- Upper half of a middle body segment in a wiggling toy caterpillar. Each toy has two, so 400,000 a year.
- Datum: vertical axis of the joint ahead (x = 0, rear positive); heights from the floor.
- Joint ahead: a post, 4.4 mm thick at z 26. At one of the two places a spring coil, 7.8 mm across with its top at z 15.3, lies round its thicker foot and must not climb. The shell ahead opens to a radius of 12.3 mm round that axis, and holds this neck down with a rib at z 27.3.
- Lower half: level rim at z 16.5, 33.8 mm wide; 2.2 mm sockets at x 10, y ±6.6. On each flank, at x 16.7, a tab reaches up to z 18.1 inside this shell, 1.4 mm under its skin. A 2 x 8 screw comes up at x 19.6 through a post that ends at z 15.5.
- Joint behind, on the axis x 19.6: the next segment's ball-shaped neck, radius 11.8 mm, flat top at z 26.9, with a 4.7 mm eye. Its front face lies 2.2 mm ahead of that axis. It swings 15° each way and must stop there.
- A 90 N pull on the tail puts about 30 N on each upper eye.

This shell is both the link to the segment ahead and the socket for the one behind. I mould it in ABS with 1.3 mm walls, drawn upward without slides.

The screw boss doubles as the rear joint's post: 4.2 mm round at its tip and 4.4 mm in the 4.7 mm eye, with a 1.6 mm pilot. One screw thus closes the shell and makes the joint. A rib 0.4 mm above the neck's flat keeps the neck from lifting.

The stops are two ribs set at 15° to the cross direction, so that the neck's front face lands flat on them. In front, the shell's own neck has a 4.7 mm eye within a lobe of 4.8 mm radius, which leaves about 2.4 mm of plastic ahead of the post for the 30 N.

Two narrow ribs reach down to z 15.5, just over the spring coil. They do nothing at the other place, but one mould serves both. Two 2 mm pegs line up the halves.

The model, in FreeCAD:

```python
"""Segment top.

x = 0 is the segment's middle, 15.2 mm behind the joint ahead, from which the brief measures; z is the height from the floor.
"""

import math
import FreeCAD as App
import Part
from FreeCAD import Vector

WALL = 1.3
DRAFT = 0.6
SEAM_Z = 16.5  # the level seam
REVEAL = 0.2  # open width of every seam
TOP_Z = SEAM_Z + REVEAL
ROOT = 0.4  # ribs and bosses end this far under the skin
FAR = 60  # beyond every shell
SEGMENT = dict(x=0, z=SEAM_Z, front=10.4, rear=10, half=16.9, up=17.3, down=13.3,
               full_front=3, full_rear=3, full_up=2, full_down=2.4)
PITCH = 19.6
POST_X = 4.4  # a segment's post, behind its middle
EYE_X = POST_X - PITCH  # its neck's eyes
SWING = 15
NECK_R, NECK_UP, NECK_DOWN = 11.8, 11.2, 9.6
NECK_TOP, NECK_BOTTOM = SEAM_Z + 10.4, SEAM_Z - 8.5  # flats round the eyes
NECK_FRONT, NECK_LOBE_R, NECK_PLAY = 2.2, 4.8, 0.5
RIM_BACK, RIM_LEAN = 2.6, 3  # the opening's rim, behind the post
UPPER_EYE_D = 4.7
THRUST_D = 8.2
NECK_LIFT = 0.4
RIB = 1.1
STOP_Y, STOP_L = 13.5, 7  # ribs that end a joint's swing
PEG_D = 2
PEG_H = 2.5
PEG_POST_D = 3
SEGMENT_PEGS = [(-5.2, side * 6.6) for side in (-1, 1)]
PILOT_D = 1.6
BOSS_D = 4.2
WELL_FLOOR = 1.2
POST_SEAT_Z = 14.3
PILOT_TOP_Z = 29.5
UP = Vector(0, 0, 1)


def polar(radius, angle, about=(0, 0)):
    return about[0] + radius * math.cos(math.radians(angle)), about[1] + radius * math.sin(math.radians(angle))


NECK_LUG_W = 2.1
COIL_RIB_X, COIL_RIB_Z = 3.85, 15.5  # two ribs that keep down the spring coil at the joint ahead


def slope(angle):
    return math.tan(math.radians(angle))


def rounded(angle, fullness):
    """A point of the unit superellipse."""
    c, s = polar(1, angle)
    radius = (abs(c) ** fullness + abs(s) ** fullness) ** (-1 / fullness)
    return radius * c, radius * s


def hoop(body, inset, x, size=1):
    """A cross section of a body, shrunk toward its tip."""
    points = []
    for angle in range(-90, 270, 10):
        above = 0 < angle < 180
        across, high = rounded(angle, body["full_up"] if above else body["full_down"])
        reach = (body["up"] if above else body["down"]) - inset
        points.append(Vector(x, size * across * (body["half"] - inset), body["z"] + size * high * reach))
    curve = Part.BSplineCurve()
    curve.interpolate(Points=points, PeriodicFlag=True, Parameters=[float(i) for i in range(len(points) + 1)])
    return Part.Wire([curve.toShape()])


def skin(body, inset=0):
    """A body's solid, lofted through its hoops; inset gives the room inside it."""
    hoops = []
    for angle in (1, 4, *range(10, 171, 10), 176, 179):
        reach, fullness = (body["front"], body["full_front"]) if angle < 90 else (body["rear"], body["full_rear"])
        along, size = rounded(angle, fullness)
        hoops.append(hoop(body, inset, body["x"] - along * (reach - inset), size))
    return Part.makeLoft(hoops, True, False, False, 8)


def block(x=(-FAR, FAR), y=(-FAR, FAR), z=(-FAR, 2 * FAR)):
    (x0, x1), (y0, y1), (z0, z1) = sorted(x), sorted(y), sorted(z)
    return Part.makeBox(x1 - x0, y1 - y0, z1 - z0, Vector(x0, y0, z0))


def rod(start, end, d, draft=0.0):
    """A round of diameter d at start, which widens toward end by the draft."""
    way = end - start
    if draft:
        return Part.makeCone(d / 2, d / 2 + way.Length * slope(draft), way.Length, start, way)
    return Part.makeCylinder(d / 2, way.Length, start, way)


def upright(at, z0, z1, d, draft=0.0):
    return rod(Vector(*at, z0), Vector(*at, z1), d, draft)


def lead_in(mouth, way, d, size=0.3):
    """The chamfer at the mouth of a bore that runs along way."""
    return rod(mouth + way * (size + 0.1), mouth - way * 0.1, d - 0.2, 45)


def pin(start, end, d, size=0.3):
    """A peg with a chamfered end."""
    way = (end - start).normalize()
    neck_end = end - way * size
    return rod(start, neck_end, d).fuse(rod(neck_end, end, d, -45))


def rib(tip, width, thickness, height):
    """A drafted upright rib. tip: the middle of its free edge, at the bottom; width lies along x."""
    w, t, grow = width / 2, thickness / 2, height * slope(DRAFT)
    wedge = Part.makeWedge(-w, 0, -t, -t - grow, -w - grow, w, height, t, t + grow, w + grow)
    return wedge.rotated(Vector(0, 0, 0), Vector(1, 0, 0), 90).translated(Vector(*tip))


def upper_half():
    """All that lies above the level seam."""
    return block(x=(-FAR, 2 * FAR), z=(TOP_Z, 2 * FAR))


def neck(x, inset=0):
    """The ball by which a segment turns in the one ahead."""
    centre = Vector(x, 0, SEAM_Z)
    side = Vector(x - NECK_R + inset, 0, SEAM_Z)
    top = Vector(x, 0, SEAM_Z + NECK_UP - inset)
    bottom = Vector(x, 0, SEAM_Z - NECK_DOWN + inset)
    profile = Part.Wire([
        Part.Ellipse(side, top, centre).toShape(0, math.pi / 2),
        Part.makeLine(top, bottom),
        Part.Ellipse(side, bottom, centre).toShape(0, math.pi / 2),
    ])
    ball = Part.Face(profile).revolve(centre, UP, 360)
    return ball.common(block(z=(NECK_BOTTOM + inset, NECK_TOP - inset)))


def front_outline(z):
    """The outline at height z of what is cut from a neck's front; its corners beside the lobe round off with the draft."""
    d = (z - SEAM_Z + 1) * slope(DRAFT)
    front = EYE_X - NECK_FRONT
    y = math.sqrt(NECK_LOBE_R ** 2 - NECK_FRONT ** 2)
    turn = math.degrees(math.acos(NECK_FRONT / NECK_LOBE_R))
    right = [Vector(*polar(d, a, (front, -y)), z) for a in (0, turn / 2, turn)]
    left = [Vector(*polar(d, a, (front, y)), z) for a in (-turn, -turn / 2, 0)]
    lobe = Vector(EYE_X - NECK_LOBE_R + d, 0, z)
    a, b = Vector(-FAR, -FAR, z), Vector(front + d, -FAR, z)
    e, f = Vector(front + d, FAR, z), Vector(-FAR, FAR, z)
    curves = [
        Part.LineSegment(a, b),
        Part.LineSegment(b, right[0]),
        Part.Arc(*right),
        Part.Arc(right[2], lobe, left[0]),
        Part.Arc(*left),
        Part.LineSegment(left[2], e),
        Part.LineSegment(e, f),
        Part.LineSegment(f, a),
    ]
    return Part.Wire([curve.toShape() for curve in curves])


def ahead_of_neck():
    """What is cut from a neck's front, leaving a lobe round each eye."""
    return Part.makeLoft([front_outline(SEAM_Z), front_outline(SEAM_Z + 12)], True, True)


def leaning(x, angle, length):
    """A block behind x that leans by the angle at the seam."""
    slab = block(x=(0, length), y=(-25, 25), z=(-25, 25))
    return slab.rotated(Vector(0, 0, 0), Vector(0, 1, 0), angle).translated(Vector(x, 0, SEAM_Z))


def behind_rim(post_x):
    """What is cut from a shell's rear to open it for the next neck."""
    return leaning(post_x + RIM_BACK, RIM_LEAN, FAR)


def end_pad(x):
    """Fills a shell's rear end behind x."""
    return leaning(x, -DRAFT, 10).common(upper_half())


def rim_flange(post_x):
    """Backs the rim of that opening, which would else run out to a feather edge."""
    return end_pad(post_x + RIM_BACK - RIB)


def hollow_with_neck(body):
    return skin(body).fuse(neck(EYE_X)).cut(skin(body, WALL).fuse(neck(EYE_X, WALL)))


def boss(at):
    return upright(at, POST_SEAT_Z + WELL_FLOOR, 36, BOSS_D, DRAFT)


def pilot(at):
    z = POST_SEAT_Z + WELL_FLOOR
    return upright(at, z, PILOT_TOP_Z, PILOT_D, -DRAFT).fuse(lead_in(Vector(*at, z), UP, PILOT_D))


def peg_posts(places):
    return [upright(at, SEAM_Z, SEAM_Z + 18, PEG_POST_D, DRAFT) for at in places]


def pegs(places):
    return [pin(Vector(*at, SEAM_Z), Vector(*at, SEAM_Z - PEG_H), PEG_D) for at in places]


# the rib that holds the neck down, the peg posts and the rim's flange
inner = [rib((POST_X, 0, NECK_TOP + NECK_LIFT), RIB, THRUST_D, 9), *peg_posts(SEGMENT_PEGS), rim_flange(POST_X)]
for side in (-1, 1):  # stops for the next neck
    stop = rib((-NECK_FRONT - RIB / 2, side * STOP_Y, TOP_Z), RIB, STOP_L, 16)
    inner.append(stop.rotated(Vector(0, 0, 0), UP, side * SWING).translated(Vector(POST_X, 0, 0)))
room = skin(SEGMENT, ROOT)
shell = inner[0].fuse(inner[1:]).common(room)
shell = shell.fuse(hollow_with_neck(SEGMENT).common(upper_half()))

# openings for the necks
shell = shell.cut(ahead_of_neck())
shell = shell.cut(behind_rim(POST_X))
shell = shell.cut(neck(POST_X, -NECK_PLAY).common(block(x=(POST_X + 0.7, FAR))))

# the screw boss through a neck's upper eye
shell = shell.fuse(boss((POST_X, 0)).common(room))
shell = shell.cut(upright((EYE_X, 0), SEAM_Z, FAR, UPPER_EYE_D))
shell = shell.cut(pilot((POST_X, 0)))

coil_ribs = [rib((EYE_X + way * COIL_RIB_X, 0, COIL_RIB_Z), RIB, NECK_LUG_W, NECK_TOP - ROOT - COIL_RIB_Z) for way in (-1, 1)]
shell = shell.fuse(pegs(SEGMENT_PEGS) + coil_ribs)

result = shell.removeSplitter()
Part.show(result)
```
